- Job: the flexible body of a 50 mm flat suction cup. It seals on oily sheet steel, 0.5 mm and thicker, without dishing it.
- Datum: lower face of the adapter's hexagon (12 mm across flats), which presses on the part's top. Depths run down from it.
- Adapter plug: stem 8.8 mm diameter to 7.7 mm, its first 1 mm a cone from 9.8 mm; head 11.7 mm diameter from 7.7 to 10.5 mm, flat back; air bore up to 6.8 mm.
- A rigid ring, pushed on by hand, surrounds the throat from 1 to 4.5 mm deep. Bore 14.4 mm, outside 18 mm. Its snap groove is 0.15 mm deep and 0.4 mm wide at the floor, with 15° flanks, centred 2.5 mm deep.
- Load: 29.4 N working, 118 N at full vacuum (-60 kPa).
- Sink while gripping: 5 mm at most.
- Room: 22 mm deep, 60 mm across.
- 0 to 60 °C.
- 100,000 a year.

Oil and a soft seal point to nitrile, here 50 Shore A, compression moulded with the parting at the lip's outer edge, clear of the sealing face.

The height is 10.5 mm of socket, 4 mm of floor and 5 mm of dish: 19.5 mm. The skirt tapers from about 4 mm to a 0.3 mm lip, 53 mm across. Sixteen radial ribs hold thin sheet flat and stop the stroke at 3.8 mm. Outside them, 7 mm stays smooth for sealing.

The throat is 8.6 mm, so the stem stretches it. A bead at 8.1 mm seals, and the lower edge narrows to 8.2 mm to stay on the head. A 7 mm port clears the widest air bore.

The ring's seat is 14.4 mm, its bore size, because the stem swells it enough to grip. The neck is 3.15 mm thick beside the head: the full 118 N over 147 mm² is 0.8 MPa. Stripping the mould's pin stretches the throat by 44%, so the socket's edges are rounded.

The model, in CadQuery:

```python
"""Pad. Z runs up from the free lip's face; the brief's datum is the top, at HEIGHT."""

from math import radians, tan
import cadquery as cq

HEIGHT = 19.5
LIP_D = 53
LIP_T = 0.3
LIP_LAND = 0.8  # flat on which the free lip stands; behind it the wall is thick enough to fill and to trim
SKIRT_ANGLE = 28
CEILING_Z = 5  # underside of the hub
HUB_BLEND_R = 10  # from the hub's underside into the skirt's
STROKE = 3.8
RIB_COUNT = 8  # long ribs, with as many short ones between them
RIB_W = 1.5
RIB_EDGE_R = 0.5
RIB_ROOT = 0.5  # depth to which a rib merges with the wall
LONG_RIB_FROM = 6  # radius at which they start; the channels between them pass as much as the orifice
SHORT_RIB_FROM = 12
RIB_TO = 19.5  # radius at which the smooth sealing band begins
NECK_D = 18
NECK_FILLET = 2
SHOULDER_Z = 15
EDGE_R = 0.3
RIM_D = 14
RIM_FLAT_D = 12.8
CHAMFER_ANGLE = 30  # of the rim, from its top face
PLUG_L = 10.5
HEAD_D = 11.7  # recess for the plug's head
STEM_D = 8.8  # of the plug
STEM_SQUEEZE = 0.2  # of the throat on the stem, on the diameter
STEM_L = 7.7
LEDGE_D = 8.2  # the throat narrows to this at its lower edge; stretched tight by the stem, the ledge stays on the head
MOUTH_D = 9.8
MOUTH_L = 0.8
SEAL_DEPTH = 4.8  # a low bead round the throat seals on the stem
SEAL_R = 0.5
SEAL_H = 0.25
SOCKET_R = 0.5
PORT_D = 7
RING_BORE = 14.4
SNAP_Z = 2  # its middle, above the shoulder
SNAP_H = 0.15  # low, since the stem backs the wall and leaves it little room to give
SNAP_LAND = 0.4
SNAP_ANGLE = 15  # to the axis, on both flanks: fingers push the ring on and pull it off, on dry rubber too
SNAP_R = 0.5
FLOOR_Z = HEIGHT - PLUG_L
THROAT_D = STEM_D - STEM_SQUEEZE
CONTACT_R = LIP_D / 2 - LIP_LAND
SKIRT_TOP_Z = LIP_T + (LIP_D - NECK_D) / 2 * tan(radians(SKIRT_ANGLE))
RIM_CHAMFER_H = (RIM_D - RIM_FLAT_D) / 2 * tan(radians(CHAMFER_ANGLE))


def round_corners(wire, radius, *points):
    """The wire with its vertices at these (radius, height) points filleted."""
    corners = [
        min(wire.Vertices(), key=lambda v: (v.Center() - cq.Vector(r, z, 0)).Length)
        for r, z in points
    ]
    return wire.fillet2D(radius, corners)


def snap_points(base):
    """The snap's bead or groove over a shoulder at this height, from below to above."""
    r, middle, flank = RING_BORE / 2, base + SNAP_Z, SNAP_H / tan(radians(SNAP_ANGLE))
    low, high = middle - SNAP_LAND / 2, middle + SNAP_LAND / 2
    return [(r, low - flank), (r + SNAP_H, low), (r + SNAP_H, high), (r, high + flank)]


def body_section():
    """Half section of the skirt and the neck, with the ring's seat and bead."""
    bead = snap_points(SHOULDER_Z)
    hub = (NECK_D / 2, CEILING_Z)
    root = (NECK_D / 2, SKIRT_TOP_Z)
    shoulder = [(NECK_D / 2, SHOULDER_Z), (RING_BORE / 2, SHOULDER_Z)]
    rim_foot = (RIM_D / 2, bead[-1][1] + (RING_BORE - RIM_D) / 2 / tan(radians(SNAP_ANGLE)))
    rim_edge = (RIM_D / 2, HEIGHT - RIM_CHAMFER_H)
    outline = cq.Wire.makePolygon(
        [
            (0, CEILING_Z), hub, (CONTACT_R, 0), (LIP_D / 2, 0), (LIP_D / 2, LIP_T), root,
            *shoulder, *bead[:3], rim_foot, rim_edge, (RIM_FLAT_D / 2, HEIGHT), (0, HEIGHT),
        ],
        close=True,
    )
    outline = round_corners(outline, HUB_BLEND_R, hub)
    outline = round_corners(outline, NECK_FILLET, root)
    outline = round_corners(outline, EDGE_R, *shoulder, rim_foot, rim_edge)
    outline = round_corners(outline, SNAP_R, *bead[1:3])
    return cq.Sketch().face(outline)


def socket_section():
    """Half section of the air way: port, recess for the plug's head, throat with its seal, and mouth."""
    ledge_z = HEIGHT - STEM_L
    flare = PORT_D / 2 + 2 * SOCKET_R
    recess = [(PORT_D / 2, CEILING_Z), (PORT_D / 2, FLOOR_Z), (HEAD_D / 2, FLOOR_Z), (HEAD_D / 2, ledge_z)]
    ledge = (LEDGE_D / 2, ledge_z)
    seal = (THROAT_D / 2, HEIGHT - SEAL_DEPTH)
    mouth = (THROAT_D / 2, HEIGHT - MOUTH_L)
    outline = cq.Wire.makePolygon(
        [
            (0, 0), (flare, 0), (flare, CEILING_Z), *recess, ledge, seal, mouth, (MOUTH_D / 2, HEIGHT), (0, HEIGHT),
        ],
        close=True,
    )
    outline = round_corners(outline, SOCKET_R, *recess, mouth)
    outline = round_corners(outline, EDGE_R, ledge)
    return (
        cq.Sketch()
        .face(outline)
        .push([(THROAT_D / 2 + SEAL_R - SEAL_H, HEIGHT - SEAL_DEPTH)])
        .circle(SEAL_R, mode="s")
        .reset()
    )


def pad_rib(start):
    """One rib along X. Its face aims at the lip, so that all of it meets the work as the skirt flattens."""
    knee = (NECK_D / 2, STROKE)
    outline = cq.Wire.makePolygon(
        [
            (0, STROKE), knee, (CONTACT_R, 0), (CONTACT_R, RIB_ROOT),
            (NECK_D / 2, CEILING_Z + RIB_ROOT), (0, CEILING_Z + RIB_ROOT),
        ],
        close=True,
    )
    side = cq.Sketch().face(round_corners(outline, HUB_BLEND_R, knee))
    slot = (
        cq.Workplane("XY", origin=((start + RIB_TO) / 2, 0, 0))
        .slot2D(RIB_TO - start, RIB_W)
        .extrude(FLOOR_Z)
    )
    rib = cq.Workplane("XZ").placeSketch(side).extrude(RIB_W, both=True).intersect(slot)
    sole = rib.faces().filter(lambda face: face.normalAt().z < -0.5)
    return sole.edges("not |Y").fillet(RIB_EDGE_R)


def rib_ring(rib, start_angle):
    """The rib repeated round the axis."""
    return (
        cq.Workplane("XY")
        .polarArray(0, start_angle, 360, RIB_COUNT)
        .eachpoint(lambda loc: rib.val().moved(loc))
    )


body = cq.Workplane("XZ").placeSketch(body_section()).revolve(360, (0, 0), (0, 1))
socket = cq.Workplane("XZ").placeSketch(socket_section()).revolve(360, (0, 0), (0, 1))
long_rib, short_rib = pad_rib(LONG_RIB_FROM), pad_rib(SHORT_RIB_FROM)

result = (
    body.cut(socket)
    .union(rib_ring(long_rib, 90 / RIB_COUNT))
    .union(rib_ring(short_rib, -90 / RIB_COUNT))
)
```
